Four legs carry a 28 kg spraying drone, and each leans inward by 20 degrees from its skid to the hub. The socket at the top and the one at the bottom both have a 20.1 mm bore, are 40 and 38 mm deep, and have their end stops 420 mm apart along the leg, the lower one 14 mm from the skid's axis. A 4 mm bolt crosses the upper socket 26 mm from its stop, square to the plane of the lean. Landings reach three times the aircraft's weight, with the skids free to slide outward, and crop chemicals wet the legs daily. The maker needs 12,000 legs a year.

A hard landing puts 28 x 9.81 x 3 / 4 = 206 N on each foot. Because the skid can slide, the leg bends like a bracket arm: the lever from the foot to the upper socket's mouth is about 135 mm, which makes 28 N m.

The sockets ask for a 20 mm tube. With a 1 mm wall its section modulus is 270 mm³, so the stress is 103 MPa, well within 6061-T6. It weighs 68 g; the same tube in steel would weigh nearly three times as much.

Drawn tube only has to be sawn to 420 mm and drilled. The 4.2 mm cross hole is 26 mm from the top and square to the lean, so it lies where bending stress is lowest. Tumbling takes off the burrs, and anodising protects the aluminium from the spray.

The model, in build123d:

```python
"""Leg, drawn upright: z runs up it from its lower end, and y along the cross bolt."""

import math
from build123d import *

ARM_Z = 480  # the arms' plane over the floor
HUB_BOTTOM = -48
SKID_Z = 15
LEG_D = 20
LEG_WALL = 1
LEG_L = 420
LEG_LEAN = 20
LEG_START = 14
BRACKET_BOLT = 36
CUT = Mode.SUBTRACT
Y = Vector(0, 1, 0)
Z = Vector(0, 0, 1)


def tan(degrees):
    return math.tan(math.radians(degrees))


def facing(origin, way):
    return Plane(Vector(origin), z_dir=Vector(way))


LEG_UP = Z.rotate(Axis.Y, -LEG_LEAN)


def spin(profile, plane=Plane.XY, arc=360, mode=Mode.ADD):
    """Revolves (radius, height) points about the plane's normal; a third size rounds that corner."""
    with BuildSketch(Plane(plane.origin, x_dir=plane.x_dir, z_dir=-plane.y_dir)) as section:
        Polygon(*[point[:2] for point in profile], align=None)
        for r, z, radius in (point for point in profile if len(point) == 3):
            fillet(section.vertices().sort_by_distance((r, z, 0))[0], radius)
    revolve(section.sketch, Axis(plane.origin, plane.z_dir), arc, mode=mode)


def rod(d, start, end, plane=Plane.XY, taper=0, mode=Mode.ADD):
    """A round boss or hole along the plane's normal, d across at its start and narrowing toward its end."""
    spin([(0, start), (d / 2, start), (d / 2 - abs(end - start) * tan(taper), end), (0, end)], plane, mode=mode)


LEG_SHORT = (ARM_Z + HUB_BOTTOM - SKID_Z) / LEG_UP.Z - LEG_START - LEG_L  # from the hub down to a leg's end
LEG_HOLE = LEG_L + LEG_SHORT - BRACKET_BOLT

with BuildPart() as leg:
    rod(LEG_D, 0, LEG_L)
    rod(LEG_D - 2 * LEG_WALL, 0, LEG_L, mode=CUT)
    rod(4.2, -LEG_D, LEG_D, facing(LEG_HOLE * Z, Y), mode=CUT)

result = leg.part
```
